In a wheel hub motor, an encoder board must be held still in front of a turning magnet ring. Measured from the wheel's middle plane, the bracket sits on a fixed axle, 17.46 mm across from 10 to 18 mm, against a hub face at 10.5, and is clocked by the winding frame's three 1.6 mm pegs at radius 22.5 mm and 100, 220 and 340°, which rise from a wall at 15.4 and end at 19.9. The 1.2 mm board's underside lies at 20.6, with M2.5 x 5 screws at radius 31.2 mm and -140 and -76°; its lead of four 0.7 mm cores comes along the axle at -90° and is soldered at radius 31.2. A turning bearing hub begins at 18.5 inside radius 18.8, and a turning cover surrounds everything at radius 36. The load is only the board and vibration; 20,000 a year.

The bracket stands close to a magnet ring, so it must not be magnetic. Die-cast A380 forms disc, hub and posts together, and leaves only the bore to ream and two holes to tap.

A disc 70 mm across and 1.8 mm thick lies between 15.9 and 17.7 mm, clear of the wall below and 0.8 mm under the turning bearing hub. Its own hub reaches down to the face at 10.5, which sets the height. The 17.5 mm bore has 0.04 mm of play for retaining compound, so the bracket can still be turned until the pegs enter its holes, which the draft widens from 2.3 mm below to 2.6 mm on top.

Two posts raise the board to 20.6 mm. The screws reach 3.8 mm into post and disc. A slot 4.5 mm wide at its narrow lower side, at -90°, leads the four cores through the disc and out below their pads. Walls have 4° of draft or half of that, for the die.

CAD program (CadQuery, mm):

```python
"""Encoder bracket."""

import math
import cadquery as cq

LEAD_IN = 0.4
RING_STOP_Z = 26.7
BRACKET_BORE = 17.5
SHEETS, SHEET_T = 48, 0.5
STACK_Z = SHEETS * SHEET_T / 2
CARRIER_HUB_D, CARRIER_HUB_Z = 25, (-10.5, 4)
FRAME_T = 1.2
FRAME_Z = STACK_Z + FRAME_T
CHEEK_Z = FRAME_Z + 2.2
PEG_R = 22.5
PEG_ANGLES = (100, 220, 340)
BOARD_T = 1.2
READER_H, READER_GAP = 1.1, 0.8  # the chip's height, and the air between it and the ring's face
RING_T = 2
HOLDER_WEB = 1
RING_Z = RING_STOP_Z - HOLDER_WEB - RING_T
ENCODER_BOARD_Z = RING_Z - READER_GAP - READER_H
DISC_D, DISC_Z, DISC_T, BRACKET_DRAFT = 70, CHEEK_Z + 0.5, 1.8, 4
BRACKET_PEG_HOLE_D = 2.2
POST_D, POST_R, POST_Z, POST_ANGLES = 5.4, 31.2, ENCODER_BOARD_Z - BOARD_T, (-140, -76)  # the screws' heads stand outside the ring
POST_SCREW_D = 2.5
LEAD_ANGLE, LEAD_SLOT_W, LEAD_SLOT_R = -90, 4.4, (13, 31.5)  # way of the encoder's lead through the disc


def tan(degrees):
    return math.tan(math.radians(degrees))


def polar(radius, degrees):
    return radius * math.cos(math.radians(degrees)), radius * math.sin(math.radians(degrees))


def bracket_blank():
    """The encoder bracket as cast, but for its bore."""
    hub_z, top = -CARRIER_HUB_Z[0], DISC_Z + DISC_T
    hub_foot = (CARRIER_HUB_D / 2, DISC_Z)
    blank = (
        cq.Workplane("XZ")
        .polyline([(0, hub_z), (hub_foot[0] - (DISC_Z - hub_z) * tan(BRACKET_DRAFT / 2), hub_z), hub_foot, (DISC_D / 2, DISC_Z),
                   (DISC_D / 2 - DISC_T * tan(BRACKET_DRAFT / 2), top), (0, top)])
        .close()
        .revolve(360, (0, 0, 0), (0, 1, 0))
        .edges(cq.selectors.RadiusNthSelector(1))  # the hub's foot
        .fillet(0.8)
    )
    blank = (
        blank.copyWorkplane(cq.Workplane("XY", origin=(0, 0, top)))
        .pushPoints([polar(POST_R, a) for a in POST_ANGLES])
        .circle(POST_D / 2 + (POST_Z - top) * tan(BRACKET_DRAFT))
        .extrude(POST_Z - top, taper=BRACKET_DRAFT)
    )
    blank = (
        blank.edges("%CIRCLE")
        .filter(lambda e: abs(e.Center().z - top) < 0.01 and e.radius() < POST_D)
        .fillet(0.8)
    )
    peg_holes = (  # the winding frame's pegs clock the bracket, which turns freely until they enter
        cq.Workplane("XY", origin=(0, 0, DISC_Z - 1))
        .pushPoints([polar(PEG_R, a) for a in PEG_ANGLES])
        .circle(BRACKET_PEG_HOLE_D / 2)
        .extrude(DISC_T + 2, taper=-BRACKET_DRAFT)
    )
    lead_section = (
        cq.Sketch()
        .rect(LEAD_SLOT_R[1] - LEAD_SLOT_R[0] - 0.6, LEAD_SLOT_W, angle=LEAD_ANGLE)
        .vertices()
        .fillet(1)
    )
    lead_slot = (
        cq.Workplane("XY", origin=(*polar(sum(LEAD_SLOT_R) / 2 + 0.3, LEAD_ANGLE), DISC_Z - 1))
        .placeSketch(lead_section)
        .extrude(DISC_T + 2, taper=-BRACKET_DRAFT)
    )
    return blank.cut(peg_holes).cut(lead_slot)


bracket = (
    bracket_blank()
    .faces("<Z")
    .workplane(origin=(0, 0, 0))
    .cskHole(BRACKET_BORE, BRACKET_BORE + 2 * LEAD_IN, 90)
    .copyWorkplane(cq.Workplane("XY", origin=(0, 0, POST_Z)))
    .pushPoints([polar(POST_R, a) for a in POST_ANGLES])
    .hole(POST_SCREW_D)
)

result = bracket
```
